Two springs push a satellite off its mount, and each needs a housing that hangs under a flat deck, backs the spring and guides its piston. Taking the deck's underside as datum, a bush flange of 33.9 mm diameter reaches 3 mm down, and the bush guides the piston's 14 mm rod over a length of 27 mm; the piston, 33.8 mm in diameter and 8 mm long, has its upper face 3 mm down when released and 53 mm down when pressed; and behind the pressed piston lies a spring 30 mm across and 44 mm long, pushing 164 N. The deck offers four M4 threads at 24 mm radius about the spring's axis, a neighbouring cylinder leaves 31 mm of radius on one side, and two housings are needed a year.

Depth follows from what lies inside: 3 mm of bush, 50 mm of stroke, 8 mm of piston and 44 mm of spring make 105 mm. A bore of 34 mm leaves the piston 0.1 mm all round. In that gap alone so short a piston could tilt about 1.5 degrees; with its rod in the bush it runs straight. The bore also keeps the spring from bowing as it lengthens.

For two pieces I turn them from 6061 bar, outside first, and then bore them in a collet. The wall is 2.5 mm and the floor 3 mm, ample for 164 N. A 6 mm hole in the floor lets air out.

The flange is 58 mm across. It reaches 1.5 mm past the M4 heads and stays 2 mm clear of the neighbouring cylinder. With the body at 39 mm, each head also has 1 mm to the wall, so a key goes straight in from below.

The part in build123d (millimetres):

```python
"""Spring cup."""

from collections import namedtuple
from math import cos, hypot, radians, sin, tan
from build123d import *

DOWN = (0, 0, -1)
PITCH = {2.5: 0.45, 3: 0.5, 4: 0.7, 5: 0.8, 6: 1, 8: 1.25, 10: 1, 12: 1}  # M10 and M12 are fine threads
CLEAR = {2.5: 2.9, 3: 3.4, 4: 4.5, 5: 5.5, 6: 6.6, 8: 8.4}
SUNK_HEAD = {2.5: 5.6, 3: 6.72, 4: 8.96, 12: 26.88}  # ISO 10642
STROKE = 50
SPRING_FITTED = 44
CUP_BORE, CUP_D, CUP_FLOOR, CUP_FLANGE_D, CUP_FLANGE_T, CUP_SCREW_R = 34, 39, 3, 58, 4, 24
BUSH_FLANGE_T = 3
PISTON_T = 8
PISTON_DROP = BUSH_FLANGE_T + STROKE
CUP_DEPTH = PISTON_DROP + PISTON_T + SPRING_FITTED
Holes = namedtuple("Holes", "name kind d depth spots through")
Arc = namedtuple("Arc", "r z radius")


def polar(r, angle):
    return r * cos(radians(angle)), r * sin(radians(angle))


def circle_of(r, count, first=0):
    return [polar(r, first + 360 / count * k) for k in range(count)]


def from_top(points, z):
    return [((x, y, z), DOWN) for x, y in points]


def drilled(name, d, depth, spots, through=True):
    return Holes(name, "drill", d, depth, spots, through)


def tap_drill(d):
    return round(d - PITCH[d] + 0.001, 2 if d < 3 else 1)


def pilot_depth(holes):
    return holes.depth + 2 * PITCH[holes.d]


def drill_point(d):
    return d / 2 / tan(radians(59))


def chamfered(profile):
    """A closed profile of (r, z), (r, z, chamfer) and Arc corners, as a list of Arc; radius 0 is a straight line."""
    out = []
    for k, p in enumerate(profile):
        if isinstance(p, Arc):
            out.append(p)
        elif len(p) == 2:
            out.append(Arc(*p, 0))
        else:
            for q in (profile[k - 1], profile[(k + 1) % len(profile)]):
                share = p[2] / hypot(q[0] - p[0], q[1] - p[1])
                out.append(Arc(p[0] + (q[0] - p[0]) * share, p[1] + (q[1] - p[1]) * share, 0))
    return out


def section(profile):
    """The sketch of a turned piece's half section."""
    points = chamfered(profile)
    with BuildSketch(Plane.XZ) as half:
        with BuildLine():
            for a, b in zip(points[-1:] + points, points):
                if b.radius:
                    RadiusArc(a[:2], b[:2], b.radius)
                else:
                    Line(a[:2], b[:2])
        make_face()
    return half.sketch


def hole_shapes(table):
    """What the drills, taps and reamers of a hole table take out."""
    shapes = []
    for holes in table:
        r, deep = holes.d / 2, holes.depth + 0.5 * holes.through
        if holes.kind == "sink":
            r, head = CLEAR[holes.d] / 2, SUNK_HEAD[holes.d] / 2
            wall = [(head, -1), (head, 0), (r, head - r), (r, deep), (0, deep)]
        elif holes.through or holes.kind == "flat":
            wall = [(r, -1), (r, deep), (0, deep)]
        elif holes.kind == "tap":
            core, end = tap_drill(holes.d), pilot_depth(holes)
            wall = [(r, -1), (r, deep), (core / 2, deep), (core / 2, end), (0, end + drill_point(core))]
        else:
            wall = [(r, -1), (r, deep), (0, deep + drill_point(holes.d))]
        cutter = Solid.revolve(Face(Wire.make_polygon([(0, 0, -1)] + [(x, 0, z) for x, z in wall])), 360, Axis.Z)
        shapes.append([Plane(at, z_dir=way).location * cutter for at, way in holes.spots])
    return shapes


def drill_holes(table):
    for cutters in hole_shapes(table):
        add(cutters, mode=Mode.SUBTRACT)


CUP_SCREWS = circle_of(CUP_SCREW_R, 4, 45)
SPRING_CUP = [(3, -CUP_DEPTH - CUP_FLOOR), (CUP_D / 2, -CUP_DEPTH - CUP_FLOOR, 1), (CUP_D / 2, -CUP_FLANGE_T), (CUP_FLANGE_D / 2, -CUP_FLANGE_T, 0.5),
              (CUP_FLANGE_D / 2, 0, 0.5), (CUP_BORE / 2, 0, 0.5), (CUP_BORE / 2, -CUP_DEPTH), (3, -CUP_DEPTH)]
SPRING_CUP_HOLES = [drilled("flange", CLEAR[4], CUP_FLANGE_T, from_top(CUP_SCREWS, 0))]
profile = SPRING_CUP
table = SPRING_CUP_HOLES

with BuildPart() as piece:
    revolve(section(profile), Axis.Z)
    drill_holes(table)

result = piece.part
```
